Design the hollow motor shaft of a robot joint: 3000 rpm, 2.4 N m. All positions are along the axis from the front of the motor's magnet ring, which has a 51 mm bore and is 27 mm long.

- Wave generator, bore 22 mm: −31 to −15.7. It has a 2 mm keyway for a 2 x 2 x 8 key centred at −23.35, and a circlip in front.
- Lip seal, 25 mm: −13.5 to −9.5.
- Ball bearings, bore 25 mm, 7 mm wide: from −9 and from +29.
- Brake hub, bore 21 mm: from +39.5, with an M3 set screw at +42.25.
- A bearing inside that hub begins at +52.5, and the shaft must not touch it.

Slowly turning screw tips end at −35.3. A 16 mm tube passes right through and turns at another speed. There is gear grease in front of the seal. 1,500 a year.

Torque hardly matters here. At the cam seat, 22 mm over a 17 mm bore, 2.4 N m gives about 1.8 MPa. The neighbours set the sizes. The bore leaves 0.5 mm all round the tube, and the shaft ends at −33.8 and +52.2, clear of the screw tips and the bearing.

Diameters step down from the middle, so everything slides on from its own end. The 50.96 mm seat is for bonding the magnet ring against a 54 mm collar. Shoulders of 27.6 mm stop the bearings' inner rings. The 25.01 mm journals and the 22.01 mm cam seat are ground for a light press fit.

The keyseat is 1.2 mm deep and leaves 1.3 mm of wall. A 0.4 mm flat takes the set screw. At 3000 rpm the seal rubs at 3.9 m/s, so the C45 is hardened there. The seal goes on from the front, and its free lip is about 1 mm smaller than the journal. A plain 0.2 mm chamfer would start at 24.6 mm and could nick the lip, so the journal begins with a slope 2 mm long, from 23.5 up to 25 mm, polished after grinding. It ends 0.2 mm before the seal, and leaves a face 0.75 mm wide that stops the wave generator. The shaft is turned and drilled through, milled, hardened, then ground.

The part in build123d (millimetres):

```python
"""Large rotor shaft. The front of the magnet ring lies at z = -1, so the brief's positions are z + 1."""

import math
from collections import namedtuple
from build123d import *

SHOULDER_OFFSET = 140.5
WRIST_OFFSET = 102.5
CAP_HEAD = {2: 3.8, 2.5: 4.5, 3: 5.5, 4: 7, 5: 8.5, 6: 10}  # ISO 4762
LEAD = 0.5  # lead-in chamfers
EDGE = 0.3  # broken edges
SLIP = 0.04  # play of a pilot, taken off the shaft
JOURNAL = 0.01  # over size on the ground seat of a ball bearing or a cam (k5), under size on a crossed roller bearing's (h6)
Clip = namedtuple("Clip", "t groove_d groove_w b")
CIRCLIP = {14: Clip(1, 13.4, 1.1, 2.1), 17: Clip(1, 16.2, 1.1, 2.3), 22: Clip(1.2, 21, 1.3, 2.8), 26: Clip(1.2, 24.9, 1.3, 3.1)}  # DIN 471
RING_T = 4.5  # the fixed black ring of a seam
RING_PILOT = 1.5
SLIDER_SUNK = 0.5
MOTOR_ANGLE = 120
BRAKE_ANGLE = 240
POST_STUD, SHORT_STUD = 6, 4
BOARD_T = 1.6
READER = (5, 5, 1)  # encoder chip
READ_GAP = 0.5
MAGNET_OVERHANG = 2
FLAT = 0.4  # under the set screw
KEY_W = 2
KEY_L = 8
KEY_SEAT = 1.2
SEAL_LEAD = 2  # length of the slope that opens the seal's lip
TAIL_LIP, TAIL_GAP = 1, 0.3  # the tail bearing lies against a lip in the brake hub, and clear of the shaft's end
COIL_FLOOR = 1


class Module:
    """Sizes of a joint module, large and small. Z is its axis, from the output to the cap; X is the side port's axis."""

    def __init__(m, name):
        size = lambda large, small: large if name == "Large" else small
        m.name = name
        # housing
        m.barrel_d = size(118, 78)
        m.neck_d = size(116, 76)
        m.nose_z = size(-63, -44.5)
        m.port_x = size(66, 47.5)
        m.blend = size(4, 3)
        m.crease_z = size(-31, -21.5)
        m.rim_z = size(47.5, 32.5)
        m.bead_d = m.barrel_d + 1.4
        m.bead_w = size(3, 2.5)
        m.room_d = size(110, 72)
        m.sleeve_d = size(94, 57)  # round the stator
        m.rib_w = size(9, 7)
        # side port
        m.recess_d = size(111, 72)
        m.recess = size(6, 5)
        m.floor_x = m.port_x - m.recess
        m.port_rib, m.port_boss = size((3, 10), (2, 6.5))
        m.port_rings = size((19, 39), (12, 25))
        m.pocket_depth = size(22, 14)
        m.window_w = size(20, 13)
        # cap
        m.cap_z = size(83, 63)
        m.cap_wall = size(2.5, 2)
        m.cap_edge = size(7, 3)
        m.crown_h = size(0, 2.5)
        m.cap_band = size(7.5, 6.5)
        m.cap_band_d = m.bead_d + 2.8
        m.groove_pitch, m.groove_field = size((5, 55), (4, 30))
        # keyhole coupling
        m.face_z = m.floor_x - size(SHOULDER_OFFSET, WRIST_OFFSET)
        m.coupling_pcd = size(98, 62)
        m.coupling_screw = size((5, 16), (3, 12))
        m.flange_t = size(7.5, 6.4)  # the sliding ring is pushed back over flange and washers, and leaves the whole gap to the spanner
        m.face_groove_d = size(72, 48)
        m.coupling_tap, m.port_tap = size((12.5, 14), (10, 12))
        m.eye_d = size(10, 7)
        m.locating_screw = size((3, 6), (2.5, 5))
        m.locating_h = m.recess - CAP_HEAD[m.locating_screw[0]] / 2
        m.seam_z = m.face_z + m.recess
        m.ring_z = m.nose_z - RING_T
        m.slider_bore, m.slider_z, m.track_z = m.recess_d + 0.3, m.ring_z - size(1.2, 1), m.ring_z + SLIDER_SUNK
        m.band_stretch = size(1.3, 0.9)  # by which a band is moulded smaller than it sits
        # output bearing
        m.bearing_bore, m.bearing_d, m.bearing_w = size((60, 90, 13), (45, 61, 8))
        m.bearing_z = m.nose_z - RING_PILOT
        m.bearing_back = m.bearing_z + m.bearing_w
        m.nip = size(0.3, 0.2)  # between flange and hub: they clamp even an inner ring that is 0.12 or 0.075 narrow
        m.inner_shoulder_d = size(71, 50.5)
        m.ring_bore = size(80, 56)
        m.ring_pcd, m.ring_count, m.ring_screw = size((103, 12, (4, 10)), (68.5, 8, (2.5, 8)))
        # tightened to 11 and 1.8 N m, these screws clamp the inner ring with 67 to 100 and 21 to 32 kN, and pass 330 and 75 N m at least
        m.flange_pcd, m.flange_screw = size((48, (6, 20)), (37, (3, 16)))
        m.flange_angles = [a + side * size(17, 14) for a in range(0, 360, 90) for side in (-1, 1)]
        m.flange_sunk = size(8, 5.5)
        m.hub_z = m.bearing_z + RING_PILOT + m.nip
        m.hub_back = m.bearing_back + size(5, 2)  # the lip that bears this clamping
        # strain wave gear
        m.gear_size, m.ratio = size((25, 120), (14, 100))
        m.cup_d = size(63.5, 35.6)
        m.boss_d, m.boss_bore, m.boss_t = size((40, 20, 3), (23, 11, 2.5))
        m.cup_pcd, m.cup_count, m.cup_screw = size((30, 8, (6, 20)), (17, 6, (4, 12)))  # by friction they pass 250 and 43 N m
        m.cup_sunk = m.cup_screw[0] + 0.4  # their heads lie in the hub
        m.cup_ring_t = size(8, 6)
        m.cup_z = m.hub_back - size(1.5, 1)
        m.spline_z = m.cup_z + size(22, 18.5)
        m.spline_d, m.spline_w = size((85, 10), (50, 6))
        m.spline_pcd, m.spline_count, m.spline_screw = size((75, 12, (4, 20)), (44, 6, (3, 14)))
        m.gear_room_d = size(86, 56)
        m.plate_z = m.spline_z + m.spline_w
        m.cam_back = m.plate_z - 0.7
        m.cam_hub_d, m.cam_hub = size((34, 6), (23, 5))
        m.cam_z = m.spline_z - m.cam_hub
        m.key_z = (m.cam_z + m.cam_back) / 2
        # motor
        m.web_z = m.plate_z + size(3, 2)
        m.web_back = m.web_z + size(7.5, 6.5)
        m.jacket_z = m.web_z + size(2, 3)
        m.web_bore = size(65, 36)
        m.stator_d, m.stack, m.stator_bore, m.rotor_bore = size((85, 23, 63, 51), (50, 14, 35, 26))
        m.winding, m.stator_rim = size((5.5, 2.2), (4, 1.6))
        m.stack_z = m.web_back + 1 + m.winding
        m.winding_back = m.stack_z + m.stack + m.winding
        m.lead_r = size(36.5, 21)
        m.rotor_z = m.stack_z - MAGNET_OVERHANG
        m.rotor_back = m.stack_z + m.stack + MAGNET_OVERHANG
        m.ball, m.journal_d, m.ball_d, m.ball_w, m.ball_inner_d = size((6805, 25, 37, 7, 28.8), (6802, 15, 24, 5, 17.9))
        m.front_ball_z = m.rotor_z - 2 - m.ball_w
        m.seal_d, m.seal_w = size((32, 4), (21, 3))
        m.seal_z = m.plate_z + size(1.5, 1)
        m.shaft_end_d, m.shaft_bore = size((22, 17), (14, 10.5))
        # carrier
        m.seat_z = size(32, 21.5)
        m.carrier_d = size(107, 70)
        m.carrier_back = size(38, 26)
        m.carrier_pilot = 1.5
        m.carrier_screw = size((4, 12), (3, 10))
        m.post_r = size(48.5, 30.5)
        m.spacer_r = size(37, 21)
        m.spacer, m.post = size((20, 40), (15, 30))
        m.post_stud = size(POST_STUD, SHORT_STUD)
        m.wave_h = 1.5  # fitted height of the bearings' wave washer
        m.rear_ball_z = m.carrier_back - 1.5 - m.wave_h - m.ball_w
        m.notch_r, m.notch_w = size((44, 20), (27.5, 14))
        m.tie_post_r = m.notch_r - size(4, 3)  # its thread stays clear of the carrier's pilot
        # brake
        m.brake_z = m.carrier_back + 0.5
        m.brake_d = size(36, 23)
        m.lining_z = m.brake_z + size(5.5, 4.4)
        m.lining_t = size(1, 0.5)
        m.star_z = m.lining_z + m.lining_t
        m.star_t, m.star_bore, m.star_root_d, m.star_d = size((2, 28, 40, 48), (1.5, 18, 24, 29))
        m.star_teeth, m.tooth_w = 4, size(6, 4)
        m.clamp_z = m.star_z + m.star_t + m.lining_t
        m.brake_nose_z = m.clamp_z - 0.4  # the clamp ring follows the linings as they wear
        m.clamp_t, m.shim_t, m.shim_d = size((1.5, 1, 37), (1, 0.5, 24))
        m.pinch_newtons, m.pinch_h, m.pinch_free = size((150, 2, 4), (40, 1.5, 3))
        m.pinch_turns, m.pinch_t, m.pinch_waves = size((2, 0.35, 3), (2, 0.2, 3))
        m.pinch_z = m.clamp_z + m.clamp_t
        m.clip_z = m.pinch_z + m.pinch_h + m.shim_t
        m.brake_nose_d, m.brake_flats = size((26, 24.4), (17, 15.8))
        # at full speed a gap between two teeth passes the pin in 3.2 ms or more; its spring sends it home in 2.4 ms or less
        m.pin_d, m.stroke, m.pin_newtons = size((4, 3, 2), (3, 2, 1))
        m.pin_h = m.star_z + m.star_t / 2 - m.carrier_back
        m.pin_r = m.star_d / 2 + 0.5
        m.guide_w, m.guide_l, m.guide_foot = size((6, 26, 3), (5, 19, 2.5))
        m.nose_thread, m.nose_pitch, m.guide_eye = size((8, 1, 12), (6, 0.75, 9))  # the solenoid's nose, and the upright that takes it
        m.guide_r, m.guide_h = m.pin_r + EDGE + m.guide_w / 2, m.pin_h + m.guide_eye / 2
        m.guide_screw = size((3, 10), (2, 8))
        m.coil_r = m.guide_r + m.guide_w / 2
        m.coil_l, m.coil_d, m.rod_d, m.pin_spring_l = size((16, 15, 1.6, 5), (11, 11, 1.2, 3.5))
        m.coil_end = m.coil_r + m.coil_l
        m.pin_end = m.coil_end - COIL_FLOOR - m.pin_spring_l
        m.coil_ohms, m.pull_amps, m.hold_amps = size((36, 1, 0.17), (72, 0.5, 0.085))  # the coils need 0.14 and 0.07 A to hold
        m.set_screw = size((3, 6), (2.5, 4))
        m.set_screw_z = (m.brake_z + m.lining_z) / 2
        # board, encoders and wire tube
        m.board_d = size(106, 69)
        m.board_z = m.carrier_back + m.spacer
        m.brake_back = m.board_z - READER[2] - READ_GAP
        m.code_d = size(36, 23)
        m.reader_r = m.code_d / 2 - size(3, 1.5)
        m.code_z = m.board_z + BOARD_T + READER[2] + READ_GAP
        m.sockets = {"port power": size((28, -6, 0), (16.6, -3.5, 0)), "port bus": size((36, 8, 90), (21, 6, 90)),  # x, y and the way each faces
                     "tube power": (*polar(size(42, 28), 270), 90), "tube bus": (*polar(size(23, 16), 215), 215),
                     "motor": (*polar(size(27.5, 16.5), MOTOR_ANGLE), MOTOR_ANGLE), "brake": (*polar(size(38, 22.5), BRAKE_ANGLE), BRAKE_ANGLE)}
        m.brake_slot_r = size(49, 31)
        m.fuse_spot = size((2.5, -35.5), (1.8, -22.5))
        m.tube_d, m.tube_bore, m.bush_bore = size((16, 13, 11), (9.5, 7.5, 6))
        m.seal_cord = size(1.5, 1)
        m.tail_ball, m.tail_d, m.tail_ball_d, m.tail_w, m.tail_inner_d = size((6702, 15, 21, 4, 16.8), (679, 9, 14, 4.5, 10.4))
        m.tail_back = m.brake_back - TAIL_LIP
        m.tail_z = m.tail_back - m.tail_w
        m.tube_end = m.code_z + 5.5
        m.tube_flange_d, m.tube_flange_t, m.tube_pcd = size((33, 6, 25), (24, 5, 17.5))
        m.tube_screw = size((3, 8), (2, 6))
        m.tie_x = size(-21, -11.5)  # from the cable bracket's screw


LARGE = Module("Large")
LOW = (Align.CENTER, Align.CENTER, Align.MIN)


def polar(r, angle):
    return r * math.cos(math.radians(angle)), r * math.sin(math.radians(angle))


def side(x, z=0):
    return Plane((x, 0, z), (0, 0, 1), (1, 0, 0))


def chamfered(corners):
    """(diameter, z) or (diameter, z, chamfer) round a half section, as (radius, z) with the chamfers cut."""
    points = [Vector(c[0] / 2, c[1]) for c in corners]
    out = []
    for k, (corner, p) in enumerate(zip(corners, points)):
        beside = points[k - 1], points[(k + 1) % len(points)]
        out += [p + (q - p).normalized() * corner[2] for q in beside] if len(corner) > 2 else [p]
    return [(p.X, p.Y) for p in out]


def half_section(corners):
    with BuildSketch(Plane.XZ) as sketch:
        with BuildLine():
            Polyline(*chamfered(corners), close=True)
        make_face()
    return sketch.sketch


def ring_section(bore, d, z0, z1, edge=None):
    return [c + (edge,) * bool(edge) for c in ((bore, z0), (d, z0), (d, z1), (bore, z1))]


def rotor_shaft_section(m, stock=0):
    nose, tail = m.cam_z - CIRCLIP[m.shaft_end_d].groove_w - 1.5, m.tail_z - TAIL_GAP
    cam, journal, hub = (d + 2 * stock for d in (m.shaft_end_d + JOURNAL, m.journal_d + JOURNAL, m.tail_ball_d))
    shoulder, seat = m.journal_d + 2.6, m.rotor_bore - SLIP
    return [(m.shaft_bore, nose), (cam, nose, EDGE), (cam, m.cam_back), ((cam + journal) / 2, m.cam_back), (journal, m.cam_back + SEAL_LEAD), (journal, m.rotor_z - 2), (shoulder, m.rotor_z - 2), (shoulder, m.rotor_z - 1.2),
            (m.rotor_bore + 3, m.rotor_z - 1.2), (m.rotor_bore + 3, m.rotor_z), (seat, m.rotor_z), (seat, m.rotor_back, LEAD), (shoulder, m.rotor_back), (shoulder, m.rear_ball_z),
            (journal, m.rear_ball_z), (journal, m.brake_z, 0.2), (hub, m.brake_z), (hub, tail, EDGE), (m.shaft_bore, tail)]


def clip_groove(d, z):
    """For a circlip whose back is at z: floor diameter, from, to."""
    return CIRCLIP[d].groove_d, z - CIRCLIP[d].groove_w, z


m = LARGE

floor, z0, z1 = clip_groove(m.shaft_end_d, m.cam_z)
with BuildPart() as shaft:
    revolve(half_section(rotor_shaft_section(m)), Axis.Z)
    revolve(half_section(ring_section(floor, m.journal_d, z0, z1)), Axis.Z, mode=Mode.SUBTRACT)
    with BuildSketch(side(m.shaft_end_d / 2 - KEY_SEAT, m.key_z)):
        SlotOverall(KEY_L, KEY_W)
    extrude(amount=KEY_W, mode=Mode.SUBTRACT)
    with Locations(side(m.tail_ball_d / 2 - FLAT, m.set_screw_z)):
        Box(m.set_screw[0], m.tail_ball_d, 2 * FLAT, align=LOW, mode=Mode.SUBTRACT)

result = shaft.part
```
